A 150 W reflector lamp stands with the front of its rim against an upright bracket, resting on two pegs, and has to be pressed there yet lift out upward by hand. The rim is 50 mm across and 2 mm thick; just behind it the glass reflector is 46 mm across. Below is a flat tray, 29 mm under the lamp's axis, with two M3 fixings 8.5 mm behind the bracket's face and 13 mm to either side of the axis. Lamp and plug-on holder weigh 45 g together, and the rim gets very hot. The lamp is changed perhaps a few times a year. We need 2,000 of these a year.

Pressing the rim while letting the lamp rise calls for a spring from behind that is open at the top. The clip is cut and bent from 0.5 mm stainless spring steel, which keeps its spring when hot.

A foot on the tray carries two arms, each 10 mm wide, with 46.8 mm between them. That clears the 46 mm reflector by 0.4 mm on each side and overlaps the rim by 1.6 mm. The arms lean 30° toward the lamp and touch the rim at axis height, where it is widest. Above that they flare away for 11 mm, so a lamp pushed down from above opens them.

The shape is that with the lamp in place. When free, the root is bent 5° further, so each 33 mm arm is pushed back about 2.9 mm. At 3EI/L³ = 1.65 N/mm that gives up to 5 N an arm, against a weight of 0.45 N. The force is to be tested on a hot lamp.

The part in FreeCAD (millimetres):

```python
"""Lamp clip.

The lamp's axis runs along x at y = 0, z = 109, with its base toward +x.
The bracket's face is at x = 40.5 (RIM_X), and the tray's top at z = 80 (GUARD_Z).
"""

from math import cos, radians, sin

import FreeCAD as App
import Part
from FreeCAD import Vector

LAMP_Z = 109
BRACKET_X = 39
BRACKET_T = 1.5
LAMP_RIM = 2
RIM_X = BRACKET_X + BRACKET_T
CLIP_T = 0.5
CLIP_GAP = 46.8
CLIP_ARM = 10
CLIP_SCREWS = [(49, y) for y in (-13, 13)]
GUARD_Z = 80


def polar(radius, angle):
    return Vector(radius * cos(radians(angle)), 0, radius * sin(radians(angle)))


def arc(centre, radius, start, end):
    """Start, middle and end of an arc, as points of the profile."""
    return [centre + polar(radius, angle) for angle in (start, (start + end) / 2, end)]


low, crest, toe = GUARD_Z + CLIP_T / 2, Vector(RIM_X + LAMP_RIM - 0.15, 0, LAMP_Z), CLIP_SCREWS[0][0] - 4
root = crest + polar((LAMP_Z - low) / cos(radians(30)), -60)
tip = crest + polar(11, 65)

# the sheet's middle plane bends about these centres
inner, outer = 4 * CLIP_T, 5 * CLIP_T
middle = (inner + outer) / 2
root_centre = root + polar(middle / sin(radians(30)), 150)
crest_centre = crest + polar(middle / sin(radians(62.5)), 2.5)

root_out = arc(root_centre, outer, -90, 30)
crest_in = arc(crest_centre, inner, 210, 155)
tip_in = tip + polar(CLIP_T / 2, -25)
tip_out = tip + polar(CLIP_T / 2, 155)
crest_out = arc(crest_centre, outer, 155, 210)
root_in = arc(root_centre, inner, 30, -90)
toe_out = Vector(toe, 0, GUARD_Z)
toe_in = Vector(toe, 0, GUARD_Z + CLIP_T)

profile = [
    Part.LineSegment(toe_out, root_out[0]),
    Part.Arc(*root_out),
    Part.LineSegment(root_out[2], crest_in[0]),
    Part.Arc(*crest_in),
    Part.LineSegment(crest_in[2], tip_in),
    Part.LineSegment(tip_in, tip_out),
    Part.LineSegment(tip_out, crest_out[0]),
    Part.Arc(*crest_out),
    Part.LineSegment(crest_out[2], root_in[0]),
    Part.Arc(*root_in),
    Part.LineSegment(root_in[2], toe_in),
    Part.LineSegment(toe_in, toe_out),
]
half_width = CLIP_GAP / 2 + CLIP_ARM
face = Part.Face(Part.Wire([curve.toShape() for curve in profile]))
face.translate(Vector(0, -half_width, 0))
clip = face.extrude(Vector(0, 2 * half_width, 0))

for x, z in [(toe + 8, GUARD_Z), (RIM_X, GUARD_Z + 2)]:
    clip = clip.cut(Part.makeBox(30, CLIP_GAP, 50, Vector(x, -CLIP_GAP / 2, z)))
for x, y in CLIP_SCREWS:
    clip = clip.cut(Part.makeCylinder(3.8 / 2, CLIP_T, Vector(x, y, GUARD_Z)))

result = clip.removeSplitter()
Part.show(result)
```
